An optical encoder at about 95 °C needs a frame that holds its lamp and its circuit board in line with a spinning glass disc. All sizes in mm from the steel plate it stands on (z = 0) and the shaft's axis, seen from the rear, y up.

- Code disc: 25 across, z = 13.2 to 14.2, on a hub 14 across.
- Lamp: a can 4.7 across at (10.5, 0), 4.2 high above its flange, the 5.4 flange resting under a face at z = 8.5. Two wires pass up beside it at radius 14.6.
- Board: 35 across, cut off flat at y = 12 to let the harness past, underside at z = 16.4.
- Three M2 screws run through board and frame into the plate at radius 15, 30/150/270°.
- Two 2 mm dowels rise from the plate at radius 14.6, 180° and 315°.
- A wire harness is folded on the +y side and must not touch the disc.
- A steel cup, 36.6 inside, covers everything.
- Quantity: 30,000 a year.

PPS with 40 % glass keeps its shape at 95 °C and moulds the whole frame in one shot.

A deck between z = 8.5 and 10 carries the lamp, whose flange stops against its underside. The can's top then lies 0.5 below the disc. The deck's bore is 14.6, 0.3 clear of the hub all round.

Three posts run from the plate to the board, so the screws clamp plastic straight between them and don't bend the deck. A 1.3 wall stiffens the rim but ends 0.3 above the plate, which leaves the posts as the only feet. The screw holes have 0.2 of play or more. Position comes from the two dowel holes, 2.05 across, in the same deck as the lamp.

On the +y side a fence 17 wide rises 5.5 above the deck, 0.5 outside the disc's edge, and holds the harness off. Posts, wall and fence are tapered for the mould. The outside is 35, within the cup.

CAD program (CadQuery, mm):

```python
"""Encoder carrier. It stands on its three posts, and two dowels place its deck; a fence keeps the harness off the code disc."""

from math import cos, radians, sin
import cadquery as cq

ENCODER_D, CARRIER_H, CARRIER_WALL, DECK, DECK_BORE = 35, 16.4, 1.3, (8.5, 10), 14.6
CARRIER_FEET, FENCE = 0.3, (17, 0.95, 5.5)
POST_R, POST_ANGLE, POST_D, POST_HOLE = 15, 30, 4.6, 2.2
DOWEL_R = 14.6
DOWEL_ANGLES = (180, 315)
DOWEL_HOLE = 2.05
TRACK_R = 10.5
LED_WIRE_R = 14.6
LED_PITCH = 2.54
LED_D = 4.7
CODE_D = 25
ROOT_R = 0.3


def polar(r, angle):
    return r * cos(radians(angle)), r * sin(radians(angle))


def circle_of(r, count, first=0):
    return [polar(r, first + 360 * k / count) for k in range(count)]


POSTS = circle_of(POST_R, 3, POST_ANGLE)
DOWELS = [polar(DOWEL_R, a) for a in DOWEL_ANGLES]


def post_cones(r0, r1, z0, z1):
    """A cone at each post, from radius r0 at z0 to r1 at z1."""
    cone = cq.Solid.makeCone(r0, r1, z1 - z0)
    return (
        cq.Workplane("XY", origin=(0, 0, z0))
        .pushPoints(POSTS)
        .eachpoint(lambda loc: cone.moved(loc), True)
    )


r, (under, deck), (fence_w, fence_t, fence_h) = ENCODER_D / 2, DECK, FENCE

shell = (
    cq.Workplane("XZ")
    .polyline([
        (r - CARRIER_WALL, CARRIER_FEET),
        (r, CARRIER_FEET),
        (r - 0.18, deck),
        (DECK_BORE / 2, deck),
        (DECK_BORE / 2, under),
        (r - CARRIER_WALL - 0.15, under),
    ])
    .close()
    .revolve(360, (0, 0), (0, 1))
    # the root between the wall and the deck's underside
    .edges(cq.selectors.RadiusNthSelector(1))
    .fillet(2 * ROOT_R)
)

fence = (
    cq.Workplane("XY", origin=(0, CODE_D / 2 + 0.5 + fence_t / 2, deck))
    .placeSketch(cq.Sketch().rect(fence_w, fence_t).vertices().fillet(0.3))
    .extrude(fence_h, taper=0.5)
)

carrier = (
    shell
    .union(fence)
    .union(post_cones(POST_D / 2 - 0.15, POST_D / 2, 0, under))
    .union(post_cones(POST_D / 2 - 0.1, POST_D / 2 - 0.22, deck, CARRIER_H))
    .cut(post_cones(POST_HOLE / 2 + 0.09, POST_HOLE / 2, 0, under))
    .cut(post_cones(POST_HOLE / 2, POST_HOLE / 2 + 0.08, under, CARRIER_H))
)

carrier = (
    carrier.copyWorkplane(cq.Workplane("XY", origin=(0, 0, under)))
    .pushPoints([(TRACK_R, 0)])
    .circle(LED_D / 2 + 0.05)
    .cutBlind(deck - under)
    .pushPoints([(LED_WIRE_R, 0)])
    .slot2D(LED_PITCH + 1.4, 1.4, 90)
    .cutBlind(deck - under)
    .pushPoints(DOWELS)
    .circle(DOWEL_HOLE / 2)
    .cutBlind(deck - under)
)

result = carrier
```
